This piece closes the drive end of a servo motor, bolts it to a robot and carries the front bearing. Distances run rearward from the mounting face; angles start at the right-hand flat, seen from the rear.

1. Robot: four M12 bolts with 24 mm washers, 38 kN each, on a 200 mm circle at 45° and every 90°; spigot 114.3 mm h7, 4 mm high. Stay within a 185 mm square.
2. Bearing 52 mm outside, from 7 to 22 mm; 1,010 N radial; no play even 60 K warmer. A flat 80 mm retainer clamps it with four M4 screws, 7 mm deep, on a 68 mm circle at 45°.
3. Shaft seal 40 x 7 mm, inner face at 3.3 mm.
4. Stator: octagon, 166 mm across flats, face at 37 mm. On a 160 mm circle, four M5 bolts enter 15.5 mm (22.5° and every 90°) and two 6 mm pins 7.5 mm (157.5°, 337.5°).
5. Winding with its insulation: 19.5 mm forward, out to 72 mm radius.
6. Oil splashes; 5,000 a year.

At 5,000 a year a die casting in A380 pays, and one piece can be flange, bearing hub and housing wall. Seats, joint faces and holes are machined; the rest is painted against oil.

- The bearing seat is bored to 51.97 mm. Aluminium outgrows steel by about 9.5e-6 x 60 x 52 = 0.03 mm, so the 0.03 mm of interference is just used up, and only a full 52.00 mm ring stays without play. A ring may be 0.013 mm under size and an N7 seat may reach 51.991 mm: then the fit alone leaves 0.034 mm of play when hot. So the ring is also bonded in with a bearing retaining compound that fills 0.1 mm and stands 150 °C. Cured cold, its film could be only 0.002 mm thick and would tear as the seat grows. The ring is therefore dropped into the bracket at 90 °C, and both are held there until the compound has cured. At 90 °C, 70 K above the room, it fills a gap of up to 0.004 + 0.035 = 0.039 mm; at 60 K the gap is 0.034 mm, so the seat grips the film by 0.005 mm and no play is left. Bracket and bearing are then replaced as one.
- The hub's face ends 0.15 mm short of the bearing, so the retainer clamps the ring and not the hub.
- The flange is 12 mm thick, pocketed to 7 mm. Bosses at the bolts are spot-faced at 12.5 mm, and two sloping gussets flank each bolt.
- Eight ribs tie the hub to the outer wall, which is at least 4.2 mm thick. They stop at 14 mm.
- The M5 threads are blind and 17 mm deep, 1.5 mm more than the bolts reach.
- Corner bosses are cored from the front to keep the metal even.

The part in CadQuery (millimetres):

```python
"""Front bracket."""

import math
import cadquery as cq

STOCK = 0.8  # on faces that are machined
BORE_STOCK = 0.5
DRAFT = 1
PIN_DRAFT = 0.6
POCKET_DRAFT = 2
LEAD_IN = 0.5
CORNER_R = 3  # the octagon's long edges
FLANGE = 168
FLANGE_R = 11
FLANGE_T = 12
FLANGE_FLOOR = 7
FLANGE_RIM = 2
MOUNT_PCD = 200
MOUNT_ANGLES = [45, 135, 225, 315]
MOUNT_HOLE = 13.5
MOUNT_BOSS = 24
MOUNT_SEAT = 22.5
MOUNT_SEAT_Z = FLANGE_T + 0.5  # the washer clears the rim
SMALL_HOLE = 5.5
UPPER_HOLES = [(-76, 56), (-43.5, 79)]
SMALL_HOLES = UPPER_HOLES + [(-x, -y) for x, y in UPPER_HOLES]
GUSSET_T = 3.2
GUSSET_OFFSET = 20.5
GUSSET_FOOT = 97
GUSSET_Z = 30
SPIGOT_D = 114.28
SPIGOT_H = 4
SPIGOT_BORE = 104
BODY_AF = 166
FRONT_AF = 167.3
BODY_DRAFT = 0.6
STACK_Z0 = 37
CORNER_PCD = 160  # tie bolts and dowels
ROOM_AF = 158  # round the end turns
CORNER_BOSS = 10.6
TIE_ANGLES = [22.5, 112.5, 202.5, 292.5]  # M5 tie bolts
TIE_THREAD = 17  # blind
CORNER_CORE = 8  # pockets that keep the corner bosses hollow
CORNER_CORE_PCD = 162
DOWEL_ANGLES = [157.5, 337.5]
DOWEL_D = 6
DOWEL_DEPTH = 9
DOWEL_FLOOR = 6
FRONT_FLOOR = 4.5
FRONT_RIB_Z = 14
FRONT_BEARING = (25, 52, 15)
FRONT_BEARING_Z = 7
FRONT_SEAT_D = FRONT_BEARING[1] - 0.03  # N7; a bracket 60 K warmer uses up these 0.03, so the ring is also bonded in, cured at 90 C
RETAINER_Z = FRONT_BEARING_Z + FRONT_BEARING[2]
RETAINER_NIP = 0.15  # the outer ring stands proud of the hub, so that the retainer clamps it
FRONT_HUB_Z = RETAINER_Z - RETAINER_NIP
FRONT_HUB_D = 62
FRONT_RELIEF_D = 44
FRONT_RELIEF_Z = 5
FRONT_LIP_D = 37
SEAL_D = 40
SEAL_Z = 3.3
SEAL_HUB_D = 49
RETAINER_D = 80
RETAINER_PCD = 68
RETAINER_ANGLES = [45, 135, 225, 315]
RETAINER_THREAD = 9
RETAINER_BOSS = 8.5
RETAINER_CORE = (5, 7.5)  # across, and how high it reaches
PITCH = {3: 0.5, 4: 0.7, 5: 0.8, 6: 1}


def polar(r, angle):
    return (r * math.cos(math.radians(angle)), r * math.sin(math.radians(angle)))


def on_circle(diameter, angles):
    return [polar(diameter / 2, a) for a in angles]


def outline(points):
    """A face through points (x, y), or (x, y, radius) where the corner is rounded."""
    face = cq.Face.makeFromWires(cq.Wire.makePolygon([cq.Vector(*p[:2]) for p in points], close=True))
    for x, y, *radius in points:
        if radius:
            corner = min(face.Vertices(), key=lambda v: (v.Center() - cq.Vector(x, y)).Length)
            face = face.fillet2D(radius[0], [corner])
    return face


def disc(at, diameter):
    return cq.Face.makeFromWires(cq.Wire.makeCircle(diameter / 2, cq.Vector(*at), cq.Vector(0, 0, 1)))


def octagon_points(across, radius=CORNER_R):
    return [(*polar(across / 2 / math.cos(math.pi / 8), 22.5 + 45 * k), radius) for k in range(8)]


def sharp_octagon(across):
    return outline([p[:2] for p in octagon_points(across)])


def square_points(side, radius):
    return [(x * side / 2, y * side / 2, radius) for x, y in ((1, 1), (-1, 1), (-1, -1), (1, -1))]


def drafted(face, z0, z1, angle=DRAFT, nose=0):
    """The face drawn from z0 to z1, narrowing by the draft angle; its far edge is rounded by nose."""
    body = cq.Workplane("XY").newObject([face]).extrude(abs(z1 - z0), taper=angle)
    if nose:
        body = body.faces(">Z").edges().fillet(nose)
    if z1 < z0:
        body = body.mirror("XY")
    return body.translate((0, 0, z0))


def around(body, angles):
    """Copies of the body, turned about z."""
    return cq.Workplane("XY").newObject([body.rotate((0, 0, 0), (0, 0, 1), a).val() for a in angles])


def bosses(places, diameter, z0, z1, angle=POCKET_DRAFT):
    """Drafted bosses or core pins that have this diameter at z0."""
    height = abs(z1 - z0)
    far_r = diameter / 2 - height * math.tan(math.radians(angle))
    cone = cq.Solid.makeCone(diameter / 2, far_r, height, cq.Vector(0, 0, z0), cq.Vector(0, 0, math.copysign(1, z1 - z0)))
    return cq.Workplane("XY").pushPoints(places).eachpoint(lambda loc: cone.moved(loc))


def turned(points):
    """The solid of a profile of (r, z) or (r, z, radius) about z."""
    body = cq.Workplane("XY").newObject([outline(points)]).revolve(360, (0, 0, 0), (0, 1, 0))
    return body.rotate((0, 0, 0), (1, 0, 0), 90)


def holes(places, diameter, z0, z1):
    return cq.Workplane("XY", origin=(0, 0, min(z0, z1))).pushPoints(places).circle(diameter / 2).extrude(abs(z1 - z0))


def tapped(places, size, z, depth):
    """Blind threads from z, upward if depth is positive; the tap drill goes three pitches further."""
    drilled = depth + math.copysign(3 * PITCH[size], depth)
    return holes(places, size, z, z + depth).union(holes(places, size - PITCH[size], z, z + drilled))


def on_flats(vertices, across):
    """Those of the vertices that lie on an octagon's flats."""
    return [v for v in vertices if max(v.Center().dot(cq.Vector(*polar(1, 45 * k))) for k in range(8)) > across / 2 - 0.01]


def corner_boss():
    """A boss round a corner hole on the x axis, flaring into the wall."""
    flare = math.radians(25)
    apex = CORNER_PCD / 2 - CORNER_BOSS / 2 / math.sin(flare)
    half = (BODY_AF / 2 + 10 - apex) * math.tan(flare)
    return outline([(apex, 0, CORNER_BOSS / 2), (BODY_AF / 2 + 10, -half), (BODY_AF / 2 + 10, half)])


def end_turn_room():
    """Outline of the room for the end turns: an octagon with bosses for the tie bolts and dowels."""
    corner = corner_boss()
    corners = [corner.moved(cq.Location(cq.Vector(0, 0, 0), cq.Vector(0, 0, 1), a)) for a in TIE_ANGLES + DOWEL_ANGLES]
    room = sharp_octagon(ROOM_AF).cut(*corners).Faces()[0]
    return room.fillet2D(2.2, on_flats(room.Vertices(), ROOM_AF))


def flange_pocket():
    """Outline of the pocket in the flange's +x +y corner, round the bolt boss."""
    rim = FLANGE / 2 - FLANGE_RIM
    pocket = outline([(0, 0), (rim, 0), (rim, rim), (0, rim)]).cut(
        sharp_octagon(FRONT_AF - 0.6),
        disc(polar(MOUNT_PCD / 2, 45), MOUNT_BOSS),
        disc(polar((MOUNT_PCD + MOUNT_BOSS) / 2, 45), MOUNT_BOSS),
    ).Faces()[0]
    return pocket.fillet2D(1.5, pocket.Vertices())


def gusset(side):
    """A sloping rib from the flange's rim to the body, in the corner on the +x diagonal."""
    v, root = side * GUSSET_OFFSET, BODY_AF / 2 - 1
    rib = drafted(outline([(root, v - GUSSET_T / 2), (GUSSET_FOOT + 2, v - GUSSET_T / 2), (GUSSET_FOOT + 2, v + GUSSET_T / 2), (root, v + GUSSET_T / 2)]),
                  FLANGE_FLOOR - 1, GUSSET_Z + 2)
    slope = (
        cq.Workplane("XZ")
        .polyline([(root, 0), (GUSSET_FOOT + 1, 0), (GUSSET_FOOT + 1, FLANGE_T - 1.5), (root, GUSSET_Z + 1)])
        .close()
        .extrude(FLANGE, both=True)
    )
    rim = drafted(outline(square_points(FLANGE - 2, FLANGE_R)), 0, GUSSET_Z + 2).rotate((0, 0, 0), (0, 0, 1), 45)
    return rib.intersect(slope).intersect(rim)


FRONT_POCKETS = [(TIE_ANGLES, STACK_Z0 - TIE_THREAD - 6.5), (DOWEL_ANGLES, STACK_Z0 - DOWEL_DEPTH - DOWEL_FLOOR)]  # corners, and how high each is cored


def front_bracket_casting():
    bearing_r, seal_r, lip_r = (d / 2 - BORE_STOCK for d in (FRONT_BEARING[1], SEAL_D, FRONT_LIP_D))
    nose_z, hub_z = -SPIGOT_H - STOCK, FRONT_HUB_Z + STOCK
    mounts = on_circle(MOUNT_PCD, MOUNT_ANGLES)
    retainer_screws = on_circle(RETAINER_PCD, RETAINER_ANGLES)
    rib = drafted(outline([(FRONT_HUB_D / 2 - 2, -2), (ROOM_AF / 2 + 1, -2), (ROOM_AF / 2 + 1, 2), (FRONT_HUB_D / 2 - 2, 2)]),
                  FRONT_FLOOR - 1, FRONT_RIB_Z, POCKET_DRAFT, nose=1)
    casting = (
        # flange with its corner pockets, bolt bosses and gussets
        drafted(outline(square_points(FLANGE, FLANGE_R)), -STOCK, FLANGE_T, BODY_DRAFT, nose=0.8)
        .cut(around(drafted(flange_pocket(), FLANGE_T, FLANGE_FLOOR, POCKET_DRAFT, nose=1), [0, 90, 180, 270]))
        .union(bosses(mounts, MOUNT_SEAT, FLANGE_T, MOUNT_SEAT_Z + BORE_STOCK, 10))
        .union(drafted(outline(octagon_points(FRONT_AF)), -STOCK, STACK_Z0 + STOCK, BODY_DRAFT))
        .union(around(gusset(1), MOUNT_ANGLES))
        .union(around(gusset(-1), MOUNT_ANGLES))
        # room for the end turns, with the bearing hub, its ribs and its screw bosses
        .cut(drafted(end_turn_room(), STACK_Z0 + STOCK, FRONT_FLOOR, nose=1.2))
        .union(turned([(0, 1), (FRONT_HUB_D / 2 + 4, 1), (FRONT_HUB_D / 2 + 4, FRONT_FLOOR), (FRONT_HUB_D / 2 + 0.6, FRONT_FLOOR, 2), (FRONT_HUB_D / 2, hub_z), (0, hub_z)]))
        .union(around(rib, [45 * k for k in range(8)]))
        .union(bosses(retainer_screws, RETAINER_BOSS, FRONT_FLOOR - 1, hub_z, PIN_DRAFT))
        # spigot and seal hub, with a recess between them
        .union(bosses([(0, 0)], SPIGOT_D + 2 * STOCK, -STOCK, nose_z))
        .cut(turned([(SEAL_HUB_D / 2, nose_z), (SPIGOT_BORE / 2, nose_z), (SPIGOT_BORE / 2 - 0.4, 1, 1.5), (SEAL_HUB_D / 2 + 0.4, 1, 1.5)]))
        # cored holes
        .cut(turned([(0, nose_z), (seal_r, nose_z), (seal_r - 0.3, SEAL_Z - BORE_STOCK), (lip_r - 0.1, SEAL_Z - BORE_STOCK),
                     (lip_r, FRONT_BEARING_Z + BORE_STOCK), (bearing_r - 0.4, FRONT_BEARING_Z + BORE_STOCK), (bearing_r, hub_z), (0, hub_z)]))
        .cut(bosses(mounts, MOUNT_HOLE - 0.6, MOUNT_SEAT_Z + BORE_STOCK, -STOCK))
        .cut(bosses(retainer_screws, RETAINER_CORE[0], 0, RETAINER_CORE[1]))
    )
    for angles, z in FRONT_POCKETS:
        casting = casting.cut(bosses(on_circle(CORNER_CORE_PCD, angles), CORNER_CORE, -STOCK, z, DRAFT))
    return (
        casting
        .cut(bosses(on_circle(CORNER_PCD, TIE_ANGLES), 4, STACK_Z0 + STOCK, STACK_Z0 - TIE_THREAD, PIN_DRAFT))
        .cut(bosses(on_circle(CORNER_PCD, DOWEL_ANGLES), DOWEL_D - 1, STACK_Z0 + STOCK, STACK_Z0 - DOWEL_DEPTH, POCKET_DRAFT))
    )


SPIGOT = [(SPIGOT_D / 2 - LEAD_IN, -SPIGOT_H), (SPIGOT_D / 2, LEAD_IN - SPIGOT_H), (SPIGOT_D / 2, 0)]
SEAL_SEAT = [(SEAL_D / 2 + 0.35, -SPIGOT_H), (SEAL_D / 2, 1 - SPIGOT_H), (SEAL_D / 2, SEAL_Z), (FRONT_LIP_D / 2, SEAL_Z), (FRONT_LIP_D / 2, FRONT_RELIEF_Z)]
FRONT_SEAT = [(FRONT_SEAT_D / 2 + LEAD_IN, FRONT_HUB_Z), (FRONT_SEAT_D / 2, FRONT_HUB_Z - LEAD_IN), (FRONT_SEAT_D / 2, FRONT_BEARING_Z),
              (FRONT_RELIEF_D / 2, FRONT_BEARING_Z), (FRONT_RELIEF_D / 2, FRONT_RELIEF_Z)]

result = (
    front_bracket_casting()
    # flange face, spigot and stator face
    .cut(turned([(0, -SPIGOT_H - 2), (FLANGE, -SPIGOT_H - 2), (FLANGE, 0), *SPIGOT[::-1], (0, -SPIGOT_H)]))
    .cut(cq.Workplane("XY", origin=(0, 0, STACK_Z0)).rect(2 * FLANGE, 2 * FLANGE).extrude(2 * STOCK))
    # seal seat, bearing seat and the retainer's face
    .cut(turned([(0, -SPIGOT_H), *SEAL_SEAT, *FRONT_SEAT[::-1], (RETAINER_D / 2, FRONT_HUB_Z), (RETAINER_D / 2, STACK_Z0), (0, STACK_Z0)]))
    .cut(holes(on_circle(MOUNT_PCD, MOUNT_ANGLES), MOUNT_BOSS, MOUNT_SEAT_Z, STACK_Z0))
    .cut(holes(on_circle(MOUNT_PCD, MOUNT_ANGLES), MOUNT_HOLE, 0, MOUNT_SEAT_Z))
    .cut(holes(SMALL_HOLES, SMALL_HOLE, 0, FLANGE_T))
    .cut(tapped(on_circle(CORNER_PCD, TIE_ANGLES), 5, STACK_Z0, -TIE_THREAD))
    .cut(tapped(on_circle(RETAINER_PCD, RETAINER_ANGLES), 4, FRONT_HUB_Z, -RETAINER_THREAD))
    .cut(holes(on_circle(CORNER_PCD, DOWEL_ANGLES), DOWEL_D, STACK_Z0, STACK_Z0 - DOWEL_DEPTH))
)
```
